Leads and a bearing lie in an open pocket along a welding robot's forearm, and this cover keeps spatter and dust off them. From the wrist's tilt axis, with x forward and z up, the forearm's flat flank runs from −380 to 58 and from −57 to 99. It has M4 threads at (−329, 89), (−232, 85), (−130, 70), (−35, 55), (50, −4), (−58, −36), (−164, −4), (−265, 13) and (−351, −14). Screw heads round the axis stand 6 mm out of the flank, and leads up to 11 mm. The cover gets knocked by workpieces and comes off for service. 300 a year are made, which doesn't pay for a steel mould.

Hot spatter rules out a thin plastic shell, and a pressed one needs a die. I sand-cast a shallow A356 tray with 4 mm walls, 2° of draft and only its rim milled flat.

It stands 19 mm out from the flank, so there is 15 inside: 9 clear of the screw heads and 4 clear of the leads. The outline follows the forearm's own, and the outer edge has a 14 mm radius, so that it slides off a workpiece instead of hooking on it.

Nine 14 mm bosses stand inside, over the threads. Each has a 4.5 mm hole and a 9 mm counterbore that ends 10 mm above the rim. An M4 × 16 screw then holds 6 mm in the forearm, and its head lies below the surface, away from spatter.

CAD program (build123d, mm):

```python
"""Right cover. X points forward and Z up, as in the brief, but the wrist's tilt axis lies at x = 645, z = 0. The forearm's flank is at y = -77, and the cover stands out from it toward -Y."""

import functools
import math
from collections import namedtuple
from build123d import *

STOCK = 2.5  # machining allowance on castings
LEAD_IN = 0.6
PITCH = {3: 0.5, 4: 0.7, 5: 0.8, 6: 1, 8: 1.25, 10: 1.5, 12: 1.75, 14: 2, 16: 2}
TAP_DRILL = {3: 2.5, 4: 3.3, 5: 4.2, 6: 5, 8: 6.8, 10: 8.5, 12: 10.2, 16: 14}
CLEAR = {3: 3.4, 4: 4.5, 5: 5.5, 6: 6.6, 8: 9, 10: 11, 14: 15.5, 16: 18}
DRILL_POINT = 140
PORT_THREAD = 10


def polar(r, angle, centre=(0, 0)):
    return centre[0] + r * math.cos(math.radians(angle)), centre[1] + r * math.sin(math.radians(angle))


def moved(points, centre=(0, 0), angle=0):
    return [polar(math.hypot(u, v), math.degrees(math.atan2(v, u)) + angle, centre) for u, v in points]


WAYS = {"+X": (1, 0, 0), "-X": (-1, 0, 0), "+Y": (0, 1, 0), "-Y": (0, -1, 0), "+Z": (0, 0, 1), "-Z": (0, 0, -1)}


def spot(way, level, u=0, v=0):
    """The point at that level of the axis; u and v are the other two coordinates in the order x, y, z."""
    return Vector({"X": (level, u, v), "Y": (u, level, v), "Z": (u, v, level)}[way[-1]])


def on(way, level, u=0, v=0):
    """A place on a face that looks that way."""
    return Location(Plane(spot(way, level, u, v), spot(way, 0, 1, 0), WAYS[way]))


def outline(corners, axis="Z", level=0):
    """A face from its corners (u, v) or (u, v, radius)."""
    points, arcs, edges = [spot(axis, level, *c[:2]) for c in corners], [], []
    for k, c in enumerate(corners):
        p, r = points[k], c[2] if len(c) > 2 else 0
        a, b = (points[k - 1] - p).normalized(), (points[(k + 1) % len(points)] - p).normalized()
        half = math.radians(a.get_angle(b)) / 2
        run = r / math.tan(half)
        arcs.append((p + a * run, p + (a + b).normalized() * (r / math.sin(half) - r) if r else None, p + b * run))
    for before, (start, middle, end) in zip(arcs[-1:] + arcs, arcs):
        if (start - before[2]).length > 1e-6:
            edges.append(Edge.make_line(before[2], start))
        if middle is not None:
            edges.append(Edge.make_three_point_arc(start, middle, end))
    return Face(Wire(edges))


def inset(corners, by):
    """The same outline, drawn anticlockwise, moved inward."""
    out = []
    for k, c in enumerate(corners):
        p, before, after = Vector(*c[:2]), Vector(*corners[k - 1][:2]), Vector(*corners[(k + 1) % len(corners)][:2])
        a, b = (p - before).normalized(), (after - p).normalized()
        p += Vector(-a.Y - b.Y, a.X + b.X) * (by / (1 + a.dot(b)))
        out.append((p.X, p.Y, max(c[2] - math.copysign(1, a.cross(b).Z) * by, 1) if len(c) > 2 and c[2] else 0))
    return out


def oblong(u0, u1, v0, v1, r=0):
    return [(u0, v0, r), (u1, v0, r), (u1, v1, r), (u0, v1, r)]


def prism(corners, axis, start, end, draft=0, edge=0):
    """The outline drawn from one level to another, narrowing by the draft, with its far edge rounded."""
    plane = Plane(on("+-"[end < start] + axis[-1], start))
    flip = plane.y_dir.dot(spot(axis, 0, 0, 1))
    flat = [(c[0], flip * c[1], *c[2:]) for c in corners]
    clockwise = sum(a[0] * b[1] - a[1] * b[0] for a, b in zip(flat, flat[1:] + flat[:1])) < 0
    face, along = outline(flat[::-1] if clockwise else flat), Vector(0, 0, abs(end - start))
    solid = Solid.extrude_taper(face, along, draft) if draft else Solid.extrude(face, along)
    return (solid.fillet(edge, solid.faces().sort_by(Axis.Z)[-1].edges()) if edge else solid).moved(plane.location)


def turned(profile, way="+Z", level=0, u=0, v=0):
    """A body of revolution from its half section (radius, height) or (radius, height, corner radius)."""
    return Solid.revolve(outline(profile, "Y"), 360, Axis.Z).moved(on(way, level, u, v))


def rod(d, axis, start, end, u=0, v=0, draft=0):
    """A cylinder, or a boss that narrows by the draft, from one level to another."""
    r, length = d / 2, abs(end - start)
    return turned([(0, 0), (r, 0), (r - length * math.tan(math.radians(draft)), length), (0, length)], "+-"[end < start] + axis[-1], start, u, v)


def turned_about(corners, centre, angle):
    return [(*p, *c[2:]) for p, c in zip(moved([c[:2] for c in corners], centre, angle), corners)]


Seat = namedtuple("Seat", "way level d depth at rise cored fit", defaults=((0, 0), 0, 0, False))  # a round face or bore; fit: H7, with a lead-in
Flat = namedtuple("Flat", "way level corners rise")  # an open face or a pocket with round corners
Holes = namedtuple("Holes", "way level at d depth kind sink rise", defaults=("through", 0, 0))  # kind: through, blind, reamed, reamed blind, tapped, tapped through, port (drilled through, tapped at its mouth), blind port
Channel = namedtuple("Channel", "way level ends width depth")  # a straight groove with round ends
Groove = namedtuple("Groove", "way level d width depth")  # a ring groove about the axis; d: its middle


def drill_size(holes):
    if holes.kind.startswith("reamed"):
        return round(holes.d - (0.5 if holes.d > 13 else 0.2), 1)
    return holes.d if holes.kind in ("through", "blind") else TAP_DRILL[holes.d]


def drilled_depth(holes):
    return holes.depth + (2.5 * PITCH[holes.d] if holes.kind == "tapped" else 2 * (holes.kind == "reamed blind"))


def thread_depth(cut):
    return max(PORT_THREAD, 1.25 * cut.d) if cut.kind.endswith("port") else cut.depth


def cutters(cut):
    sign = 1 if cut.way[0] == "+" else -1
    if isinstance(cut, Channel):
        (a, b), r = cut.ends, cut.width / 2
        corners = turned_about(oblong(-r, math.dist(a, b) + r, -r, r, r), a, math.degrees(math.atan2(b[1] - a[1], b[0] - a[0])))
        return [prism(corners, cut.way, cut.level - sign * cut.depth, cut.level + sign * 0.5)]
    if isinstance(cut, Groove):
        return [turned(oblong((cut.d - cut.width) / 2, (cut.d + cut.width) / 2, -cut.depth, 0.5), cut.way, cut.level)]
    top = cut.rise + 0.5
    if isinstance(cut, Flat):
        return [prism(cut.corners, cut.way, cut.level, cut.level + sign * top)]
    if isinstance(cut, Seat):
        r = cut.d / 2
        mouth = [(r, -LEAD_IN), (r + LEAD_IN, 0), (r, 0)] if cut.fit else []
        return [turned([(0, -cut.depth), (r, -cut.depth), *mouth, (r, top), (0, top)], cut.way, cut.level, *cut.at)]
    r, depth, stepped = cut.d / 2, drilled_depth(cut), cut.kind in ("tapped", "reamed blind", "port", "blind port")
    core, finished = drill_size(cut) / 2 if stepped else r, thread_depth(cut)
    end = [(0, -depth - core / math.tan(math.radians(DRILL_POINT / 2))), (core, -depth)] if stepped or cut.kind == "blind" else [(0, -depth - 0.5), (r, -depth - 0.5)]
    thread = [(core, -finished), (r, -finished)] if stepped else []
    head = [(r, 0), (cut.sink / 2, 0), (cut.sink / 2, top)] if cut.sink else [(r, top)]
    return [turned([*end, *thread, *head, (0, top)], cut.way, cut.level, *at) for at in cut.at]


def machine(cuts):
    """Takes the features away from the part that is being built."""
    for cut in cuts.values():
        add(cutters(cut), mode=Mode.SUBTRACT)


FORK_SIDE = 77
COVER_SIDE = 96
COVER_WALL = 4
FOREARM_SIDE = [(265, -24, 18), (308, -22, 40), (352, 10, 90), (470, -9, 500), (640, -60, 60), (703, -42, 46), (703, 48, 54), (380, 99, 500), (268, 98, 36)]
COVER_SCREWS = [(316, 89), (413, 85), (515, 70), (610, 55), (695, -4), (587, -36), (481, -4), (380, 13), (294, -14)]
COVER_SCREW_SEAT = 10


def cover_cuts(side):
    inner, outer = ("-Y", "+Y")[::side]
    return {"rim": Flat(inner, side * FORK_SIDE, oblong(260, 708, -66, 104), 6),
            "screws": Holes(outer, side * (FORK_SIDE + COVER_SCREW_SEAT), COVER_SCREWS, CLEAR[4], COVER_SCREW_SEAT, sink=9, rise=COVER_SIDE - FORK_SIDE - COVER_SCREW_SEAT)}


@functools.cache
def cover_form(side):
    return prism(FOREARM_SIDE, "Y", side * (FORK_SIDE - STOCK), side * COVER_SIDE, 2, 14)


@functools.cache
def cover_core(side):
    with BuildPart() as core:
        add(prism(inset(FOREARM_SIDE, COVER_WALL - 0.4), "Y", side * (FORK_SIDE - STOCK - 12), side * (COVER_SIDE - COVER_WALL), 2, 14 - COVER_WALL))
        add([rod(14, "Y", side * COVER_SIDE, side * (FORK_SIDE - STOCK), *at, 3) for at in COVER_SCREWS], mode=Mode.SUBTRACT)
    return core.part


@functools.cache
def make_right_cover():
    with BuildPart() as cover:
        add(cover_form(-1))
        add(cover_core(-1), mode=Mode.SUBTRACT)
        machine(cover_cuts(-1))
    return cover.part


result = make_right_cover()
```
